Back half of the belly of a small seated table figure that glows from inside. Datum: belly axis at the floor; x left, y back, z up, mm.

- Front half: joint at y 0, lip 1.5 high. Outline: radius 48 about z 38, y scaled 0.76, flat below at z 3.7.
- Head: 2 thick floor round a 64 × 48.6 oval, resting at z 69.5; 100 N down.
- Front half's fixings: (±14, -16, 13.5). Arm tabs' backs: (±35.2, -0.3, 49.5).
- Feet: fixings (±34.5, 15.5, 6.7); 99 N sideways.
- Carrier: deck z 34.4 to 36, edges at x ±44, tail 10 wide to y 28.85; fixings (±39.7, 3, 40.5).
- Board tongue: 12 wide, to y 29.6.
- Controls (x, z), flanges bearing at y 29: USB-C 8.94 × 3.26 at (0, 44.2), mouth y 30.9; button Ø9 at (14.5, 46.6); knob 5.7 × 5, stroke 2.6, at (-14.5, 44.8).
- 5,000 a year.

The shell must pass light and take knocks, so it is moulded in diffusing PC and drawn backward; a slide from below forms the two foot pins. The wall is 2.4 mm at the sides and 1.8 at the back.

The controls need a flat face on a round back, so a 45 by 18 mm panel is sunk to y 31, with a 2 mm wall. A 0.8 mm pocket inside takes the board's tongue and brings the USB-C mouth almost flush. The slider's slot is 8.3 by 5.3 mm: the knob, its stroke and a little play. Its flared mouth leads the knob in.

Screws to the front half run in 8.6 mm tubes with wells, so their heads lie sunk. The carrier's bosses are cored right down to the skin, against sink marks. Two ledges hold the deck's tail with 0.1 mm of play above and below, and so steady the socket when a lead is plugged in. The neck's groove is sloped 3° so that the tool can open.

CAD program (FreeCAD, mm):

```python
"""Body rear."""

import math
import FreeCAD as App
import Part
from FreeCAD import Vector

WALL, THIN_WALL, RIB = 2, 1.6, 1.2  # shells, inner frames, ribs
DRAFT, RIB_DRAFT = 1, 0.5
RIB_L, RIB_SETBACK = 25, 0.5  # a rib ends where it meets the wall
PLAY = 0.15
WIDE_PLAY = 0.2
LIP_H, LIP_GAP = 1.5, 0.1  # head and trunk part at their widest outline, with a lapped seam
PC_PILOT_D = 2.2
CLEAR_D = 2.8
LEAD_IN = 0.3
BOSS_D, WELL_D, TUBE_D, SPIGOT = 5.5, 5.8, 8.6, 1
BELLY_R, BELLY_Z, BELLY_DEPTH = 48, 38, 0.76  # the back is like the front
BELLY_WALL = 2.4  # 1.8 at the front and back
SEAT_Z, SEAT_R, SEAT_SLOPE, SEAT_FLAT = 3.7, 13, 3, 1
NECK_Z, NECK_R, COVE_R = 69.5, 37, 3
THROAT_R, FLANGE_R, NECK_SLOPE, NECK_PLAY = 32, 34.5, 3, 0.25  # the oval neck that the head closes round
HIP_SCREWS, TIE_H = [(-14, -16, 13.5), (14, -16, 13.5)], 7
ARM_AT, ARM_SPLAY = (50.8, -4.5, 54.8), 20.5
TAB_Y = -1.1
TAB_RISE = 0.5
TAB_REACH = 16.5
FOOT_PINS, PIN_Z, SOCKET_FLOOR, PIN_HOLE = [(34.5, -15.5), (34.5, 15.5)], 6.7, 1.4, 13
DECK_Z = 34.4
DECK_TAIL = 5
RAIL_X, RAIL_W = 40.5, 10
CARRIER_SCREWS = [(-39.7, 3, 40.5), (39.7, 3, 40.5)]
TAIL_GRIP, TAIL_PLAY = 3, 0.1  # the deck's tail lies between two ledges, under the USB socket
BOARD_T = 1.6
MAIN_Z = 41
PANEL_Y, PANEL_Z, PANEL_W, PANEL_H, CONTROL_X = 31, 45, 45, 18, 14.5
USB_W = 8.94
USB_H = 3.26
USB_PLAY = 0.4
TONGUE_POCKET = (15, 9, 0.8)
CAP_D = 9
KNOB = (5.7, 5)
KNOB_LEAD = 0.5
SLIDE_BODY = (8.6, 4.4, 4.4)
SLIDE_TRAVEL = 2
FORK_PLAY = 0.3
TACT_AXIS_Z = 4


def tan(angle):
    return math.tan(math.radians(angle))


FRONT = Vector(0, -1, 0)
BACK = Vector(0, 1, 0)
UP = Vector(0, 0, 1)
FLANGE_TOP = NECK_Z + 2 * WALL + NECK_PLAY
USB_Z, SLIDER_Z, WAKE_Z = (MAIN_Z + BOARD_T + rise for rise in (USB_H / 2, SLIDE_BODY[2] / 2, TACT_AXIS_Z))
PANEL_INSIDE = PANEL_Y - WALL
SLIDER_STROKE = SLIDE_TRAVEL + 2 * FORK_PLAY  # the cap takes up its fork's play, then pushes the lever right home


def turned(profile, at, way):
    """A round feature on the line from at along way; profile lists diameter and distance."""
    points = [(0, profile[0][1]), *((d / 2, z) for d, z in profile), (0, profile[-1][1])]
    outline = Part.makePolygon([Vector(r, 0, z) for r, z in points + points[:1]])
    solid = Part.Face(outline).revolve(Vector(0, 0, 0), UP, 360)
    solid.Placement = App.Placement(Vector(at), App.Rotation(UP, way))
    return solid


def flare(length):
    return 2 * length * tan(RIB_DRAFT)


def boss(at, way, length, d=BOSS_D, start=0.0):
    """A post from its tip at toward its root."""
    return turned([(d, start), (d + flare(length - start), length)], at, way)


def pilot_hole(at, way, depth, d=PC_PILOT_D):
    return turned([(d + 2 * LEAD_IN, 0), (d, LEAD_IN), (d - flare(depth), depth)], at, way)


def screw_well(at, way, floor=WALL, length=60):
    """The way of a screw to the boss at: a clearance hole in a floor, and a well for its head."""
    return turned([(CLEAR_D, -SPIGOT), (CLEAR_D, floor), (WELL_D, floor), (WELL_D + flare(length), length)], at, way)


def boss_socket(at, way, depth=SPIGOT):
    d = BOSS_D + 2 * PLAY
    return turned([(d, 0), (d + flare(depth), depth - LEAD_IN), (d + flare(depth) + 2 * LEAD_IN, depth)], at, way)


def reach(at):
    """How far back the wall of the room lies from at."""
    x, y, z = at
    return BELLY_DEPTH * math.sqrt((BELLY_R - BELLY_WALL) ** 2 - x ** 2 - (z - BELLY_Z) ** 2) - y


def cored_pilot(at, room):
    """A pilot hole that runs down its boss to the wall of room, so that the skin doesn't sink."""
    return pilot_hole(at, BACK, reach(at) + BOSS_D).common(room)


def rib(at, width, height, length):
    """A rib backward along y from its tip at; width lies along x."""
    x, y, z = at
    sections = []
    for distance in (0, length):
        a, b = (width + flare(distance)) / 2, (height + flare(distance)) / 2
        corners = [(-a, -b), (a, -b), (a, b), (-a, b), (-a, -b)]
        sections.append(Part.makePolygon([Vector(x + u, y + distance, z + v) for u, v in corners]))
    return Part.makeLoft(sections, True, True)


def slot(x, y, z, width, height):
    """A slot's outline across y, centred on x, y, z."""
    r = height / 2
    a = width / 2 - r
    return Part.Wire([curve.toShape() for curve in (
        Part.LineSegment(Vector(x - a, y, z - r), Vector(x + a, y, z - r)),
        Part.Arc(Vector(x + a, y, z - r), Vector(x + a + r, y, z), Vector(x + a, y, z + r)),
        Part.LineSegment(Vector(x + a, y, z + r), Vector(x - a, y, z + r)),
        Part.Arc(Vector(x - a, y, z + r), Vector(x - a - r, y, z), Vector(x - a, y, z - r)),
    )])


def rounded_rectangle(x, y, z, width, height, r):
    """A rounded rectangle's outline across y, centred on x, y, z."""
    a, b, k = width / 2, height / 2, r * (1 - math.sqrt(0.5))

    def p(u, v):
        return Vector(x + u, y, z + v)

    return Part.Wire([curve.toShape() for curve in (
        Part.LineSegment(p(r - a, -b), p(a - r, -b)),
        Part.Arc(p(a - r, -b), p(a - k, k - b), p(a, r - b)),
        Part.LineSegment(p(a, r - b), p(a, b - r)),
        Part.Arc(p(a, b - r), p(a - k, b - k), p(a - r, b)),
        Part.LineSegment(p(a - r, b), p(r - a, b)),
        Part.Arc(p(r - a, b), p(k - a, b - k), p(-a, b - r)),
        Part.LineSegment(p(-a, b - r), p(-a, r - b)),
        Part.Arc(p(-a, r - b), p(k - a, k - b), p(r - a, -b)),
    )])


def line(start, end):
    return Part.LineSegment(start, end).toShape()


def arc(centre, start, end):
    """The shorter arc about centre."""
    middle = (start + end) * 0.5 - centre
    return Part.Arc(start, centre + middle * ((start - centre).Length / middle.Length), end).toShape()


def leave_circle(start, way, centre, radius):
    """Where the line from start along way leaves a circle."""
    offset = start - centre
    along = offset.dot(way)
    return start + way * (math.sqrt(along ** 2 - offset.dot(offset) + radius ** 2) - along)


def oval_turn(profile):
    """A half section turned about z and flattened to the trunk's oval."""
    ring = profile.rotated(Vector(0, 0, 0), UP, 90).revolve(Vector(0, 0, 0), UP, 360)
    return ring.transformGeometry(App.Matrix(1, 0, 0, 0, 0, BELLY_DEPTH, 0, 0, 0, 0, 1, 0, 0, 0, 0, 1))


BELLY_CENTRE = Vector(0, 0, BELLY_Z)


def belly_outline(inset, end):
    """Half of the belly's outline, from the middle of the seat up to end."""
    r, z = SEAT_R - inset, SEAT_Z + inset
    slope = math.radians(SEAT_SLOPE)
    along, normal = Vector(math.cos(slope), 0, math.sin(slope)), Vector(-math.sin(slope), 0, math.cos(slope))
    flat = Vector(SEAT_FLAT, 0, z)
    centre = leave_circle(flat + normal * r, along, BELLY_CENTRE, BELLY_R - SEAT_R)
    foot = centre - normal * r
    side = BELLY_CENTRE + (centre - BELLY_CENTRE) * ((BELLY_R - inset) / (BELLY_R - SEAT_R))
    return [line(Vector(0, 0, z), flat), line(flat, foot), arc(centre, foot, side), arc(BELLY_CENTRE, side, end)]


def belly_profile(inset=0.0):
    top = Vector(0, 0, BELLY_Z + BELLY_R - 5)
    end = leave_circle(top, Vector(1, 0, 0), BELLY_CENTRE, BELLY_R - inset)
    edges = belly_outline(inset, end) + [line(end, top), line(top, Vector(0, 0, SEAT_Z + inset))]
    return Part.Face(Part.Wire(edges))


def belly(inset=0.0):
    return oval_turn(belly_profile(inset))


def trunk_shell():
    slope, ridge = tan(NECK_SLOPE), THROAT_R - BELLY_WALL / 2
    top, under = FLANGE_TOP, FLANGE_TOP - WALL
    angle = math.radians(NECK_SLOPE)
    outward = Vector(math.cos(angle), 0, -math.sin(angle))

    # cove under the shoulder
    cove = leave_circle(Vector(NECK_R + COVE_R, 0, BELLY_Z), UP, BELLY_CENTRE, BELLY_R + COVE_R)
    cove_start = BELLY_CENTRE + (cove - BELLY_CENTRE) * (BELLY_R / (BELLY_R + COVE_R))
    cove_end = leave_circle(Vector(NECK_R + COVE_R, 0, NECK_Z - (NECK_R + COVE_R - THROAT_R) * slope), outward * -1, cove, COVE_R)

    # the room in the trunk, up through the neck
    r, z = THROAT_R - BELLY_WALL, NECK_Z - BELLY_WALL
    room_end = leave_circle(Vector(r, 0, z), outward, BELLY_CENTRE, BELLY_R - BELLY_WALL)

    # shoulder, groove and flange, each sloped for draft
    neck = Part.makePolygon([
        cove_end, Vector(THROAT_R, 0, NECK_Z), Vector(THROAT_R, 0, under),
        Vector(FLANGE_R, 0, under + (FLANGE_R - THROAT_R) * slope), Vector(FLANGE_R, 0, top - (FLANGE_R - ridge) * slope),
        Vector(ridge + 0.3, 0, top), Vector(ridge - 0.3, 0, top), Vector(r, 0, top - (ridge - 0.3 - r) * slope),
        Vector(r, 0, z), room_end,
    ])
    edges = belly_outline(0, cove_start) + [arc(cove, cove_start, cove_end)] + neck.Edges
    edges += reversed(belly_outline(BELLY_WALL, room_end))
    edges.append(line(Vector(0, 0, SEAT_Z + BELLY_WALL), Vector(0, 0, SEAT_Z)))
    return oval_turn(Part.Face(Part.Wire(edges)))


def trunk_lap(outer, inner, height, clear):
    """A band between two insets of the seam's outline, drawn backward; it stops clear under the neck."""
    half = belly_profile(outer).extrude(BACK * height).cut(belly_profile(inner).extrude(BACK * height))
    half = half.common(Part.makeBox(61, height + 2, NECK_Z - clear, Vector(-1, -1, 0)))
    return half.fuse(half.mirror(Vector(0, 0, 0), Vector(1, 0, 0))).removeSplitter()


def shoulder_screw_places():
    """On the back of each arm's tab."""
    x, _, z = ARM_AT
    c, s = math.cos(math.radians(ARM_SPLAY)), math.sin(math.radians(ARM_SPLAY))
    return [
        Vector(side * (x - TAB_RISE * s - TAB_REACH * c), TAB_Y + THIN_WALL / 2, z + TAB_RISE * c - TAB_REACH * s)
        for side in (-1, 1)
    ]


def foot_pin_places(way):
    return [Vector(side * x, y, PIN_Z) for x, y in FOOT_PINS for side in (-1, 1) if y * way.y > 0]


def trunk_fittings(mid_wall):
    """The lower rails for the carrier, and pins for the feet."""
    lower = DECK_Z - WIDE_PLAY - RIB / 2
    fittings = []
    for side in (-1, 1):
        fittings.append(rib((side * (RAIL_X + RAIL_W / 2), LIP_H + RIB_SETBACK, lower), RAIL_W, RIB, RIB_L).common(mid_wall))
    for at in foot_pin_places(BACK):
        fittings.append(boss(at, UP, 16).cut(mid_wall))
    return fittings


def tail_ledge(side, mid_wall):
    """Over (1) or under (-1) the carrier's tail, with a lead-in."""
    z, tip = DECK_Z + THIN_WALL / 2 + side * (THIN_WALL / 2 + TAIL_PLAY), PANEL_INSIDE - TAIL_GRIP
    root = PANEL_INSIDE + WALL / 2 if side > 0 else tip + RIB_L
    ledge = rib((0, tip, z + side * RIB / 2), 2 * DECK_TAIL, RIB, root - tip)
    tip_edges = [e for e in ledge.Edges if abs(e.CenterOfMass.y - tip) < 1e-4]
    edge = min(tip_edges, key=lambda e: side * e.CenterOfMass.z)
    return ledge.makeChamfer(2 * LEAD_IN, [edge]).common(mid_wall)


def panel(more, y):
    """The sunk control panel from y backward."""
    sections = []
    for depth in (0, 10):
        grow = 2 * (more + depth * tan(2 * DRAFT))
        sections.append(slot(0, y + depth, PANEL_Z, PANEL_W + grow, PANEL_H + grow))
    return Part.makeLoft(sections, True, True)


def make_body_rear():
    room, mid_wall = belly(BELLY_WALL), belly(BELLY_WALL / 2)
    shell = trunk_shell().common(Part.makeBox(120, 60, 120, Vector(-60, 0, -10)))
    shell = shell.cut(trunk_lap(BELLY_WALL / 2 - LIP_GAP, BELLY_WALL + 1, LIP_H + PLAY, 4.5))
    for fitting in trunk_fittings(mid_wall):
        shell = shell.fuse(fitting)
    shell = shell.fuse(panel(WALL, PANEL_INSIDE).common(mid_wall))
    for side in (1, -1):
        shell = shell.fuse(tail_ledge(side, mid_wall))
    for at in CARRIER_SCREWS:
        shell = shell.fuse(boss(at, BACK, 30).common(mid_wall))
        shell = shell.cut(cored_pilot(at, room))
    for at in shoulder_screw_places():
        shell = shell.fuse(boss(at, BACK, 40, TUBE_D).common(mid_wall))
        shell = shell.cut(screw_well(at, BACK, SOCKET_FLOOR))
    for x, y, z in HIP_SCREWS:
        shell = shell.fuse(boss((x, y, z), BACK, 50, TUBE_D, -SPIGOT).common(mid_wall))
        tie = rib((x, LIP_H + RIB_SETBACK, z - (TUBE_D + TIE_H - 1) / 2), RIB, TIE_H, RIB_L)
        shell = shell.fuse(tie.common(mid_wall))
        shell = shell.cut(screw_well((x, y, z), BACK))
        shell = shell.cut(boss_socket((x, y, z), FRONT))
    for at in foot_pin_places(BACK):
        shell = shell.cut(pilot_hole(at, UP, PIN_HOLE))

    # control panel: pocket for the board's tongue, socket, button and slider
    shell = shell.cut(panel(0, PANEL_Y))
    tongue = rounded_rectangle(0, PANEL_INSIDE, USB_Z, *TONGUE_POCKET[:2], 1)
    shell = shell.cut(Part.Face(tongue).extrude(BACK * TONGUE_POCKET[2]))
    socket = slot(0, PANEL_Y, USB_Z, USB_W + 2 * USB_PLAY, USB_H + 2 * USB_PLAY)
    shell = shell.cut(Part.Face(socket).extrude(FRONT * WALL))
    shell = shell.cut(Part.makeCylinder(CAP_D / 2 + PLAY, WALL, Vector(CONTROL_X, PANEL_Y, WAKE_Z), FRONT))
    # the slot's ends meet the knob as the lever comes home, and its mouth leads the knob in
    sections = []
    for y, more in ((PANEL_INSIDE - PLAY, KNOB_LEAD + PLAY), (PANEL_INSIDE + KNOB_LEAD, 0), (PANEL_Y + PLAY, 0)):
        sections.append(rounded_rectangle(
            -CONTROL_X, y, SLIDER_Z, KNOB[0] + SLIDER_STROKE + 2 * more, KNOB[1] + 2 * (PLAY + more), 1 + more
        ))
    return shell.cut(Part.makeLoft(sections, True, True))


result = make_body_rear()
Part.show(result)
```
